This is the fixed foot of a floor-standing welding robot, 300 a year. The origin is the waist axis at floor level. It stands on four M16 anchors on a 260 mm square and two 12 mm dowels at x 146, y ±96. At z 118 it carries the waist reducer: 150 mm spigot, nine M10 on a 118 mm circle, round a 50 mm cable tube. Four lines up to 20 mm thick enter through a socket plate at x −315 (six M5 at y 0 and ±120, z 19 and 129) and take a full turn below the reducer. A stop plate at z 148 brings 21 kN through two M10 at x −232, y ±54. The shoulder's peak torque tips the foot with 1.5 kN·m, and a crash into the shoulder's end stop, 21 kN at 116 mm, with 2.44 kN·m. The turning body passes at z 162, and its stop lug at z 149 between radii 160 and 200. From below, four M5 on a 63 mm circle hold the cable tube, one at x −58, y 0 the earth terminal, and six on a 268 mm circle a bottom cover. A battery cover, 56 by 184 mm, lies on the rear box at z 145 under four M4 at x −261 and −295, y ±86.

The foot doesn't move, so weight matters least here, and ductile iron gives stiffness cheaply. Sand casting suits 300 a year. One core forms the room under the deck, the neck to the rear box and the socket window, so the cables' whole way lies inside one piece. The drum is 316 mm across with 9 mm walls, and the deck is 16 mm thick under the reducer's screws. The reducer sits in a 150 H7 seat, 3 mm deep. In a crash into the shoulder's stop, tipping over a corner loads one anchor with 2440 / 0.368 = 6.6 kN, on 18 mm of foot plate. Below the stop plate's threads the iron is left solid and joined to the side wall, since they are 18 mm deep and the roof 9. A 250 mm opening underneath lets hands lay the cables. The casting has 1.5° of draft and 2.5 mm of stock on milled faces, but from 6 mm at the foot to 2 at the top on the socket face, which is drafted. It also has a battery opening, two lifting threads and a grease drain.

The model, in FreeCAD:

```python
"""Base."""

import math
import FreeCAD as App
import Part
from FreeCAD import Vector


def polar(r, angle, at=(0, 0)):
    return at[0] + r * math.cos(math.radians(angle)), at[1] + r * math.sin(math.radians(angle))


def ring(circle, count, start=0, at=(0, 0)):
    """Places on a bolt circle."""
    return [polar(circle / 2, start + 360 * k / count, at) for k in range(count)]


def four(u, v, at=(0, 0)):
    """The corners of a rectangle."""
    return [(at[0] + a * u, at[1] + b * v) for a, b in ((1, 1), (-1, 1), (-1, -1), (1, -1))]


def rounded(u0, u1, v0, v1, r):
    """A rectangle as the four circles in its corners. Outlines are lists of circles (u, v, r); a negative r is a hollow."""
    return [(u1 - r, v1 - r, r), (u0 + r, v1 - r, r), (u0 + r, v0 + r, r), (u1 - r, v0 + r, r)]


CENTRE = (0, 0)
DRAFT = 1.5
SLOPE = math.tan(math.radians(DRAFT))
STOCK = 2.5  # on cast faces that are machined
PRINT = 30  # length of a core's print
LEAD = 0.6  # lead-in of seats and spigots
PITCH = {3: 0.5, 4: 0.7, 5: 0.8, 6: 1, 8: 1.25, 10: 1.5}
CLEAR = {3: 3.4, 4: 4.5, 5: 5.5, 6: 6.6, 8: 9, 10: 11}
PLUG, PLUG_PITCH, PLUG_L, PLUG_COLLAR = 10, 1, 8, 14  # DIN 908 M10x1
EYE, EYE_L, EYE_FACE = 10, 17, 26  # for eyebolts DIN 580 M10, 230 kg each, two here and a third on the turning body, which come out once the robot is anchored
MARK_W, MARK_DEEP = 2, 1.2  # a line on either side of each joint: they meet at its zero
STOP_SCREW = 10
TONGUE_SEAT, TONGUE_SCREWS = 148, [(-232, 54), (-232, -54)]  # on the base's neck, where the turret's lug meets its round head
RV1_OUTPUT, RV1_OUT_CIRCLE, RV1_OUT_COUNT, RV1_OUT_SCREW = 150, 118, 9, 10  # the J1 reducer

FOOT, FOOT_T, FOOT_NOTCH = 161, 20, 33  # half the plate, its thickness, half the notch between its datum edges
ANCHORS, ANCHOR_D, ANCHOR_SEAT, FOOT_DOWELS = four(130, 130), 18, 18, [(146, 96), (146, -96)]  # M16 anchors, 12 dowels
DRUM_R, DRUM_TOP, DRUM_WALL = 158, 160, 9
DECK, DECK_T = 118, 16  # seat of the J1 reducer
BOX_BACK, BOX_FRONT, BOX_HALF, BOX_TOP, NECK_HALF = -315, -246, 140, 144, 70
BOX_WINDOW = (-108, 108, 30, 118)
BOX_SCREWS = [(y, z) for y in (-120, 0, 120) for z in (19, 129)]
EARTH_AT = (-58, 0)
LID_AT, LID_SEAT, LID, LID_WINDOW, LID_SCREWS = (-278, 0), 145, (28, 92), (22.5, 81), four(17, 86)  # on the rear box: board and battery hang under it
BASE_EYES = [(-281, -112), (-281, 112)]
HATCH = 250
HATCH_SEAT = 286
HATCH_DEEP = 9
HATCH_SCREWS = ring(268, 6, 30)
J1_DRAIN, J1_DRAIN_Y, J1_DRAIN_FROM = (-10, 110), 152, 42  # from under the reducer, through a rib in the deck and out at the left
SLEEVE_D = 50
SLEEVE_SCREWS = ring(63, 4, 45)


def across(axis, u, v, level):
    """A point on the plane across an axis: x and y across Z, x and z across Y, y and z across X."""
    return {"X": Vector(level, u, v), "Y": Vector(u, level, v), "Z": Vector(u, v, level)}[axis]


def outline(circles, axis, level, inset=0):
    """A closed wire drawn counter-clockwise round circles, like a belt."""
    discs = [(u, v, r - inset) for u, v, r in circles]
    if len(discs) == 1:
        u, v, r = discs[0]
        return Part.Wire([Part.Circle(across(axis, u, v, level), across(axis, 0, 0, 1), r).toShape()])

    def point(disc, angle):
        u, v, r = disc
        return across(axis, u + r * math.cos(angle), v + r * math.sin(angle), level)

    following = discs[1:] + discs[:1]
    angles = [math.atan2(vb - va, ub - ua) - math.acos((ra - rb) / math.hypot(ub - ua, vb - va))
              for (ua, va, ra), (ub, vb, rb) in zip(discs, following)]
    edges = []
    for k, disc in enumerate(discs):
        start, end = angles[k - 1], angles[k]
        turn = (end - start) % (2 * math.pi)
        if disc[2] < 0:
            turn -= 2 * math.pi
        edges.append(Part.Arc(point(disc, start), point(disc, start + turn / 2), point(disc, end)).toShape())
        edges.append(Part.LineSegment(point(disc, end), point(following[k], end)).toShape())
    return Part.Wire(edges)


def prism(circles, axis, low, high, inset=0):
    """An outline extruded straight along an axis."""
    return Part.Face(outline(circles, axis, low, inset)).extrude(across(axis, 0, 0, high - low))


def drafted(circles, low, mid, high, blend=(0, 0)):
    """An outline that is widest at the parting, mid, and narrows toward low and high, whose edges are rounded."""
    levels = sorted({low, min(max(mid, low), high), high})
    solid = Part.makeLoft([outline(circles, "Z", z, abs(z - mid) * SLOPE) for z in levels], True, True)
    for level, radius in zip((low, high), blend):
        if radius:
            solid = solid.makeFillet(radius, [e for e in solid.Edges if all(abs(p.Z - level) < 0.01 for p in e.Vertexes)])
    return solid


TURNS = {"+Z": App.Rotation(),
         "-Z": App.Rotation(Vector(1, 0, 0), 180),
         "-X": App.Rotation(Vector(0, 1, 0), -90),
         "+Y": App.Rotation(Vector(1, 0, 0), -90)}


def spot(side, at, level):
    """The place at two coordinates and a level, with its z toward that side ("+Z", "-Y" ...)."""
    return App.Placement(across(side[1], at[0], at[1], level), TURNS[side])


def turned(steps):
    """A solid of revolution from its half section (diameter, level)."""
    points = [Vector(d / 2, 0, level) for d, level in steps]
    section = Part.Face(Part.makePolygon(points + points[:1]))
    return section.revolve(Vector(0, 0, 0), Vector(0, 0, 1), 360)


def shaft(steps):
    """The same, solid to the axis."""
    return turned([(0, steps[0][1]), *steps, (0, steps[-1][1])])


def block(x0, x1, y0, y1, z0, z1):
    return Part.makeBox(x1 - x0, y1 - y0, z1 - z0, Vector(x0, y0, z0))


def around(at, half, corner):
    """A rounded rectangle about a place."""
    return rounded(at[0] - half[0], at[0] + half[0], at[1] - half[1], at[1] + half[1], corner)


def moved(places, at):
    return [(u + at[0], v + at[1]) for u, v in places]


def deeper(side, level, depth):
    return level - depth if side[0] == "+" else level + depth


def placed(solid, side, places, level):
    return [solid.transformed(spot(side, at, level).toMatrix()) for at in places]


def flat(side, zone, top, floor, cutter=20):
    """A face or pocket milled over zone (u0, u1, v0, v1); its corners have the radius of the cutter."""
    return [prism(rounded(*zone, cutter / 2), side[1], *sorted((deeper(side, top, -0.5), floor)))]


def bore(side, places, d, top, floor, fit=False):
    """A round seat, recess or spot face; a fit is H7 and has a lead-in."""
    mouth = [(d + 2 * LEAD + 1, 0.5), (d, -LEAD)] if fit else [(d, 0.5)]
    return placed(shaft([*mouth, (d, -abs(top - floor))]), side, places, top)


def mark(side, at, angle, radii, top):
    """An engraved line on a ray from a joint's axis, between two radii."""
    circles = [(*polar(r, angle, at), MARK_W / 2) for r in radii]
    return [prism(circles, side[1], *sorted((deeper(side, top, -1), deeper(side, top, MARK_DEEP))))]


def drill(side, places, d, top, floor):
    """Drilled holes."""
    return placed(shaft([(d, 0.5), (d, -abs(top - floor) - 0.5)]), side, places, top)


def tap(side, places, size, top, deep, pitch=0, passage=0, through=False):
    """Tapped holes, drilled three pitches further, or on to a passage's end; through ones are as deep as their wall."""
    pitch = pitch or PITCH[size]
    core = round(size - pitch + 0.01, 1)
    drilled = passage or round(deep + (5 if through else 3) * pitch, 1)
    hole = turned([(0, 0.5), (size, 0.5), (size, -deep), (core, -deep), (core, -drilled), (0, -drilled - 0.18 * core)])
    return placed(hole, side, places, top)


def grease_ports(side, places, level, passage):
    return [*bore(side, places, PLUG_COLLAR + 4, deeper(side, level, -4), level),
            *tap(side, places, PLUG, level, PLUG_L + 2, PLUG_PITCH, passage)]


def eye_seats(side, places, top, level):
    return [*bore(side, places, EYE_FACE, top, level), *tap(side, places, EYE, level, EYE_L)]


TAIL = [(BOX_BACK - 6 + 16, BOX_HALF - 16, 16), (BOX_BACK - 6 + 16, 16 - BOX_HALF, 16), (BOX_FRONT - 14, 14 - BOX_HALF, 14), (BOX_FRONT + 26, -NECK_HALF - 26, -26),
        (-110, 20 - NECK_HALF, 20), (-110, NECK_HALF - 20, 20), (BOX_FRONT + 26, NECK_HALF + 26, -26), (BOX_FRONT - 14, BOX_HALF - 14, 14)]
DECK_UNDER = DECK - DECK_T


def drum_and_tail():
    """The drum with the tail joined to it, and a fillet where they meet."""
    drum = drafted([(0, 0, DRUM_R)], -STOCK, -STOCK, DRUM_TOP + STOCK)
    tail = drafted(TAIL, -STOCK, -STOCK, BOX_TOP, blend=(0, 5))
    joined = drum.fuse(tail).removeSplitter().Solids[0]

    def on_drum(p):
        return abs(math.hypot(p.X, p.Y) - (DRUM_R - (p.Z + STOCK) * SLOPE)) < 0.01

    meeting = [e for e in joined.Edges
               if e.CenterOfMass.x < 0 and 0 < e.CenterOfMass.z < BOX_TOP + 1 and all(on_drum(p) for p in e.Vertexes)]
    return joined.makeFillet(6, meeting)


def base_skin():
    base = drafted(rounded(-FOOT, FOOT, -FOOT, FOOT, 6), -STOCK, -STOCK, FOOT_T, blend=(0, 1.5))
    # notches between the datum edges
    notch = drafted(rounded(-10, 10, -FOOT_NOTCH, FOOT_NOTCH, 3), -5, 25, 25).translated(Vector(FOOT + 7, 0, 0))
    base = base.cut([notch.rotated(Vector(0, 0, 0), Vector(0, 0, 1), 90 * k) for k in range(4)]).removeSplitter()
    base = base.fuse(drafted(rounded(BOX_BACK + 30, -100, 3 - BOX_HALF, BOX_HALF - 3, 5), -STOCK, -STOCK, FOOT_T - 1)).removeSplitter()
    base = base.fuse(drum_and_tail()).removeSplitter()
    base = base.fuse([drafted([(*at, 12)], BOX_TOP - 6, BOX_TOP - 6, TONGUE_SEAT + STOCK) for at in TONGUE_SCREWS]).removeSplitter()
    pads = [around(LID_AT, (LID[0] + 0.5, LID[1] + 1), 10), *[[(*at, EYE_FACE / 2 - 0.5)] for at in BASE_EYES]]
    base = base.fuse([drafted(pad, BOX_TOP - 6, BOX_TOP - 6, LID_SEAT + STOCK) for pad in pads]).removeSplitter()
    base = base.cut(drafted([(0, 0, DRUM_R - DRUM_WALL - DRUM_TOP * SLOPE)], DECK - 4, DRUM_TOP + 5, DRUM_TOP + 5, blend=(6, 0))).removeSplitter()
    base = base.fuse(shaft([(RV1_OUTPUT + 24, DECK - 6), (RV1_OUTPUT + 14, DECK + 3 + STOCK)])).removeSplitter()  # boss for the reducer
    rib = drafted(rounded(J1_DRAIN[0] - 11, J1_DRAIN[0] + 11, 80, DRUM_R - 8, 3), DECK - 6, DECK - 6, DECK + 1, blend=(0, 2))  # rib of the drain
    return base.fuse(rib).removeSplitter()


def base_room():
    """Under the deck, through the neck and out at the connector window."""
    inside = 2 * (DRUM_R - DRUM_WALL)
    room = shaft([(HATCH, -STOCK - PRINT), (HATCH, 25), (inside - 16, 25), (inside - 2, 32), (inside - 6, DECK_UNDER - 5), (inside - 20, DECK_UNDER + 2),
                  (180, DECK_UNDER + 2), (142, DECK_UNDER - STOCK), (SLEEVE_D - 6, DECK_UNDER - STOCK), (SLEEVE_D - 6, DECK + PRINT)])
    tunnel = prism(TAIL, "Z", 12, BOX_TOP - 9, inset=11)
    tunnel = tunnel.cut(prism([(0, 0, DRUM_R - 4)], "Z", DECK_UNDER - 4, BOX_TOP)).cut(prism([(0, 0, DRUM_R)], "Z", 0, 25))
    tunnel = tunnel.common(block(BOX_BACK + 16, 0, -BOX_HALF, BOX_HALF, 0, BOX_TOP))
    room = room.fuse(tunnel).removeSplitter()
    room = room.cut([prism([(*at, 11), (at[0], math.copysign(NECK_HALF + 20, at[1]), 11)], "Z", TONGUE_SEAT - 28, BOX_TOP) for at in TONGUE_SCREWS])
    room = room.cut(prism(rounded(J1_DRAIN[0] - 11, J1_DRAIN[0] + 11, 68, DRUM_R, 3), "Z", DECK_UNDER - 1, DECK))
    room = room.cut([prism([(*at, 11), (at[0], math.copysign(BOX_HALF, at[1]), 11)], "Z", LID_SEAT - 26, BOX_TOP) for at in BASE_EYES])
    room = room.fuse(prism(around(LID_AT, LID_WINDOW, 5), "Z", BOX_TOP - 16, LID_SEAT + STOCK + PRINT)).removeSplitter()
    return room.fuse(prism(rounded(*BOX_WINDOW, 8), "X", BOX_BACK - 6 - PRINT, BOX_BACK + 20)).removeSplitter()


BASE_CUTS = [
    [*flat("-Z", (BOX_BACK - 95, FOOT + 45, -FOOT - 25, FOOT + 25), -STOCK - 0.5, 0, 80),  # foot
     *bore("-Z", [CENTRE], HATCH_SEAT, 0, HATCH_DEEP),  # seat of the bottom cover
     *bore("-Z", [CENTRE], 140, DECK_UNDER - STOCK, DECK_UNDER),  # underside of the deck
     *bore("-Z", [CENTRE], SLEEVE_D, DECK_UNDER, DECK + 1, fit=True),  # sleeve seat
     *drill("-Z", ANCHORS, ANCHOR_D, 0, FOOT_T),  # anchor holes
     *drill("-Z", FOOT_DOWELS, 12, 0, FOOT_T),  # dowel holes
     *tap("-Z", HATCH_SCREWS, 5, HATCH_DEEP, 10),  # bottom cover screws
     *tap("-Z", [*SLEEVE_SCREWS, EARTH_AT], 5, DECK_UNDER, 9)],  # sleeve screws and earth screw
    [*bore("+Z", [CENTRE], 2 * DRUM_R + 4, DRUM_TOP + STOCK, DRUM_TOP),  # rim
     *bore("+Z", [CENTRE], RV1_OUTPUT + 26, DECK + 3 + STOCK, DECK + 3),  # top of the boss
     *bore("+Z", [CENTRE], RV1_OUTPUT, DECK + 3, DECK, fit=True),  # reducer seat
     *bore("+Z", ANCHORS, 34, FOOT_T, ANCHOR_SEAT),  # anchor faces
     *flat("+Z", (BOX_BACK, LID_AT[0] + LID[0] + 5, -LID[1] - 8, LID[1] + 8), LID_SEAT + STOCK, LID_SEAT),  # seat of the battery cover
     *eye_seats("+Z", BASE_EYES, LID_SEAT + STOCK, LID_SEAT),
     *bore("+Z", TONGUE_SCREWS, 26, TONGUE_SEAT + STOCK, TONGUE_SEAT),  # seats of the stop tongue
     *tap("+Z", TONGUE_SCREWS, STOP_SCREW, TONGUE_SEAT, 18),  # stop tongue screws
     *mark("+Z", CENTRE, 90, (DRUM_R - 12, DRUM_R), DRUM_TOP),  # zero of J1
     *drill("+Z", ring(RV1_OUT_CIRCLE, RV1_OUT_COUNT), CLEAR[RV1_OUT_SCREW], DECK, DECK_UNDER - STOCK - 1),  # reducer screws
     *drill("+Z", [(J1_DRAIN[0], J1_DRAIN_FROM)], 6, DECK, J1_DRAIN[1]),  # way into the drain
     *tap("+Z", moved(LID_SCREWS, LID_AT), 4, LID_SEAT, 10, through=True)],  # battery cover screws
    [*flat("-X", (-BOX_HALF - 10, BOX_HALF + 10, -11, BOX_TOP + 12), BOX_BACK - 6, BOX_BACK, 50),  # connector face
     *tap("-X", BOX_SCREWS, 5, BOX_BACK, 10)],  # connector plate screws
    grease_ports("+Y", [J1_DRAIN], J1_DRAIN_Y, J1_DRAIN_Y - J1_DRAIN_FROM + 2),  # J1 drain
]

base = base_skin().cut(base_room()).removeSplitter()
for cuts in BASE_CUTS:
    base = base.cut(cuts).removeSplitter()

result = base
Part.show(result)
```
